Halfway along its 4 m beam, a solar cleaning robot rests on wheels that run beside the seam between two modules. Design the plate that joins those wheels to the beam. Datum: middle of the module frames' top; positions are (x, height) in mm.

Two wheel housings, each with a 37.96 mm spigot 8 mm long, a 64 mm flange and three M5 screws on a 52 mm circle, sit at (±120, 50). A brush housing with the same spigot and flange sits at (0, 50). It is held by two M5 bolts at (±27, 50), through upright slots in its flange, and must be settable 6 mm lower. The beam's rails have inner faces at x = ±112 and undersides at 162. Sheet webs on both faces of the plate take M6 bolts at (±94, 184). Cables pass in 35 mm grommets centred at (±54, 165). Frames may step up by 5 mm. Load: 320 N, at worst all on one axle. Low weight matters; 300 a year, outdoors.

A flat 8 mm plate of 6061-T6 gives each spigot its full length and takes the M5 threads directly. It is cut by laser, then bored, slotted and tapped.

The top is 220 mm wide and slips between the rails with 2 mm on each side. Shoulders at height 162 meet the rails' undersides, so the wheel load goes straight into the rails and the M6 bolts only hold the plate in place.

Weight comes out where nothing is fastened. A window of 156 x 92 mm clears both cable grommets and leaves legs at least 30 mm wide. Two slots, 40 x 54 mm, open the web between the housings; each stays 8 mm clear of the flanges on either side.

The brush housing gets a 38.1 mm slot that runs 6 mm down, while its bolts stay in fixed threads. The lower edge lies at 14 mm, well above a 5 mm step. The cut edges are broken by 0.3 mm and the plate is powder coated, with the bores, the brush housing's slot and the threads masked: the spigots have only 0.04 mm of play in their 38 mm bores, and a coat of 0.06 mm on each wall would take 0.12 mm.

CAD program (CadQuery, mm):

```python
"""Middle plate."""

import math
import cadquery as cq

CLEAR = {3: 3.4, 4: 4.5, 5: 5.5, 6: 6.6, 8: 9}
LEAD_IN = 0.5
EDGE_BREAK = 0.3
AXIS_Z = 50
MIDDLE_BASE = 120
PLATE_T = 8
RAIL_LOW = 162
MEMBER_BOLT = (94, 184)
SPIGOT_D = 38
FLANGE_CIRCLE, FLANGE_SCREWS = 52, 3
BRUSH_DROP, SLIDE_PLAY, HEIGHT_BOLT_X = 6, 0.1, 27  # the brush housing is set lower in its slot as the brush's pile wears
CASE_LOW = 14
MIDDLE_PLATE = [(158, CASE_LOW, 30), (158, 82, 24), (112, 112, 12), (130, 150, 6), (130, RAIL_LOW, 3), (110, RAIL_LOW, 2), (110, 200, 6)]
MIDDLE_WINDOW, MIDDLE_WINDOW_Z = (156, 92), 142
SIDES = (1, -1)


def outlined(corners, thickness):
    """A plate with a closed outline through corners (x, y, radius)."""
    body = cq.Workplane("XY").polyline([corner[:2] for corner in corners]).close().extrude(thickness)
    for x, y, radius in corners:
        if radius:
            body = body.edges(cq.selectors.NearestToPointSelector((x, y, thickness / 2))).fillet(radius)
    return body


def whole(half):
    """The corners of a right half, followed by their mirror images."""
    return half + [(-x, *rest) for x, *rest in reversed(half)]


def pair(x, *rest):
    return [(side * x, *rest) for side in SIDES]


def on_circle(centre, diameter, count, start):
    angles = [math.radians(start + 360 * k / count) for k in range(count)]
    return [(centre[0] + diameter / 2 * math.cos(a), centre[1] + diameter / 2 * math.sin(a)) for a in angles]


def flange_screws(x, y=AXIS_Z):
    return on_circle((x, y), FLANGE_CIRCLE, FLANGE_SCREWS, 90)


HEIGHT_BOLTS = pair(HEIGHT_BOLT_X, AXIS_Z)
BRUSH_SLOT = SPIGOT_D + SLIDE_PLAY
TAPPED = flange_screws(MIDDLE_BASE) + flange_screws(-MIDDLE_BASE) + HEIGHT_BOLTS


def middle_blank():
    window = (
        cq.Workplane("XY")
        .center(0, MIDDLE_WINDOW_Z)
        .rect(*MIDDLE_WINDOW)
        .extrude(PLATE_T)
        .edges("|Z")
        .fillet(20)
    )
    openings = (
        cq.Workplane("XY")
        .pushPoints(pair(MIDDLE_BASE / 2, AXIS_Z + 4))
        .slot2D(AXIS_Z + 4, 40, 90)
        .extrude(PLATE_T)
    )
    return outlined(whole(MIDDLE_PLATE), PLATE_T).cut(window).cut(openings)


plate = middle_blank().faces("|Z").edges().chamfer(EDGE_BREAK)

# bores, with their lead-in on the underside; x and y change places on the YX plane
plate = (
    plate.copyWorkplane(cq.Workplane("YX"))
    .pushPoints([(y, x) for x, y in pair(MIDDLE_BASE, AXIS_Z)])
    .cskHole(SPIGOT_D, SPIGOT_D + 2 * LEAD_IN, 90)
)

# tapped and drilled holes, and the slot that reaches down as far as the brush can be lowered
plate = (
    plate.copyWorkplane(cq.Workplane("XY", origin=(0, 0, PLATE_T)))
    .pushPoints(TAPPED)
    .hole(5)
    .pushPoints(pair(*MEMBER_BOLT))
    .hole(CLEAR[6])
    .pushPoints([(0, AXIS_Z - BRUSH_DROP / 2)])
    .slot2D(BRUSH_DROP + BRUSH_SLOT, BRUSH_SLOT, 90)
    .cutThruAll()
)

result = plate
```
